This conductor takes 32 A from a circuit breaker's trip coil to the cable clamp at its upper end. From the rail's middle (x up) and face (y forward), the coil's 2.5 mm wire lies across it at x 16.6 with its rear at y 30; a case partition from x 29.8 to 31.1 and a seat from x 39.7 to 40.95 must hold it against cable pull, and the end wall stands at x 41.5. At x 35.5 an M5 screw presses on its front with 2,800 N, on bare metal or on a comb pin 4 mm wide, while a steel cage 9 mm wide inside pulls cables of 1 to 25 mm² against its back at y 19, and no wire may slip past its edges.

Current and clamping both suit a plain copper strip, stamped and formed from half-hard stock and tinned. It is 1.2 mm thick and 8 mm wide. In the 9 mm cage that leaves 0.5 mm on each side, too little for a 1 mm² wire of 1.1 mm.

The strip starts flat under the coil's lead, steps back through two bends of 1 mm inner radius, and runs straight through the clamp to x 40.8, 0.15 mm short of the seat's end and 0.7 mm short of the end wall.

Two tapered notches at x 30.45 leave a waist 5 mm wide. The partition sits in them, so a pull on the cable goes into the case and not into the coil's weld. The waist is the smallest section, at 6 mm², and carries 32 / 6 = 5.3 A/mm² over little more than a millimetre.

The model, in CadQuery:

```python
"""Upper terminal."""

import math
import cadquery as cq

WALL = 1.3
PARTITION = 29.8
HORN_TOP = 30
CLAMP_Y = 19
TERMINAL_T = 1.2
TERMINAL_W = 8
TERMINAL_BEND = 1
BAR_END = 40.8
KEY_X, KEY_L, KEY_W, LEAD_IN = PARTITION + WALL / 2, 1.2, 5, 0.15  # a tapered waist wedges each bar on the partition
BAR_Y = CLAMP_Y + TERMINAL_T / 2
UPPER_TERMINAL = [(15.4, HORN_TOP - TERMINAL_T / 2), (23, HORN_TOP - TERMINAL_T / 2), (26, BAR_Y), (BAR_END, BAR_Y)]


def strip(points, thickness, inner, width):
    """A bent strip, from its middle line and inner bend radius."""
    start, crest, trough, end = points
    half = thickness / 2
    turn = math.atan2(crest[1] - trough[1], trough[0] - crest[0])
    shift = half * math.tan(turn / 2)

    top = [
        (start[0], start[1] + half),
        (crest[0] + shift, crest[1] + half),
        (trough[0] + shift, trough[1] + half),
        (end[0], end[1] + half),
    ]
    bottom = [
        (start[0], start[1] - half),
        (crest[0] - shift, crest[1] - half),
        (trough[0] - shift, trough[1] - half),
        (end[0], end[1] - half),
    ]

    def corner(point):
        return cq.selectors.NearestToPointSelector((*point, 0))

    return (
        cq.Workplane("XY")
        .polyline(top + bottom[::-1])
        .close()
        .extrude(width / 2, both=True)
        .edges(corner(top[1]) + corner(bottom[2]))
        .fillet(inner + thickness)
        .edges(corner(bottom[1]) + corner(top[2]))
        .fillet(inner)
    )


def key_notches(x):
    """The two tapered notches that leave a bar's waist at x."""
    notch = (
        cq.Workplane("XZ", origin=(x, BAR_Y, 0))
        .polyline([
            (-KEY_L / 2, KEY_W / 2),
            (KEY_L / 2, KEY_W / 2),
            (KEY_L / 2 + 2 * LEAD_IN, KEY_W / 2 + 2),
            (-KEY_L / 2 - 2 * LEAD_IN, KEY_W / 2 + 2),
        ])
        .close()
        .extrude(TERMINAL_T, both=True)
    )
    return notch.union(notch.mirror("XY"))


result = strip(UPPER_TERMINAL, TERMINAL_T, TERMINAL_BEND, TERMINAL_W).cut(key_notches(KEY_X))
```
